A linear axis 1,200 mm long needs a fixed cover over the middle of its open profile, between two slots in which the carriage's ribs travel. Heights are from the profile's underside, widths from its centre line. The cover's top lies flush at 64, and its edges stand at ±37. Each slot is closed by a sliding polyurethane strip 1.2 thick, with its middle at height 61, which must be guided 1.5 deep in the cover's edge. The carriage's deck passes underneath at 50.5, and its round middle, within ±14, rises to 55. An end block at each end holds the cover with two M4 screws at ±29, height 57; nothing supports it between. It carries its own weight and keeps out dust and fine chips in a dry hall. We need 200 a year.

The section is the same over all 1,200 mm, and everything along its length is a groove or a rib, so I extrude it in 6063 and mill it to length.

The skin is 2.5 thick. Each edge thickens to 6, which leaves 2 above and 2 below a groove 2 high and 2 deep. The 1.2 strip slides in that with 0.4 above and below, and its 1.5 of tuck doesn't touch the bottom.

The end screws need metal at height 57, below the skin. Two round bosses of radius 3.5 run the full length there, with a 3.3 port in each that is simply tapped M4, 13 deep, at both ends. They also act as stiffening ribs for the long free span. With them the section has 1,940 mm⁴, and its own weight of 0.0078 N/mm bends it 0.3 in the middle, as long as the screws hold its end faces flat against the end blocks. Ends that could tilt would let it sag 1.6. The strip has 0.4 above it, so only 0.1 is left there in the middle, and all four screws must be tight. The bosses' lowest point is at 53.5, so the carriage's deck passes 3 below, or 2.7 in the middle of the span, and its round middle passes over 6 below the skin. Boss and thick edge run into each other, so no narrow gap is left between them.

The part in CadQuery (millimetres):

```python
"""X cover."""

import cadquery as cq

PITCH = {3: 0.5, 4: 0.7, 5: 0.8, 6: 1.0}
LIP = 2  # over and under a strip's groove; the groove is as high and as deep
COVER_SKIN = 2.5
top, length = 64, 1200
slot_y, slot = 44, 14
cover_port, cover_m = (29, 57), 4

edge, (port_y, port_z), boss = slot_y - slot / 2, cover_port, cover_m / 2 + 1.5
rim = edge - 2 * LIP - 0.5

# half of the section, with the bore of its port
half = (
    cq.Workplane("YZ")
    .moveTo(0, top)
    .lineTo(edge, top)
    .lineTo(edge, top - LIP)
    .lineTo(edge - LIP, top - LIP)
    .lineTo(edge - LIP, top - 2 * LIP)
    .lineTo(edge, top - 2 * LIP)
    .lineTo(edge, top - 3 * LIP)
    .lineTo(rim, top - 3 * LIP)
    .lineTo(port_y + boss, port_z)
    .threePointArc((port_y, port_z - boss), (port_y - boss, port_z))
    .lineTo(port_y - boss, top - COVER_SKIN)
    .lineTo(0, top - COVER_SKIN)
    .close()
    .moveTo(port_y, port_z)
    .circle((cover_m - PITCH[cover_m]) / 2)
    .extrude(length)
)
cover = half.mirror("XZ", union=True)

# threads in both ends
depth = 3 * cover_m + 1
for x, inward in ((0, depth), (length, -depth)):
    threads = (
        cq.Workplane("YZ", origin=(x, 0, 0))
        .pushPoints([(-port_y, port_z), (port_y, port_z)])
        .circle(cover_m / 2)
        .extrude(inward)
    )
    cover = cover.cut(threads)

result = cover
```
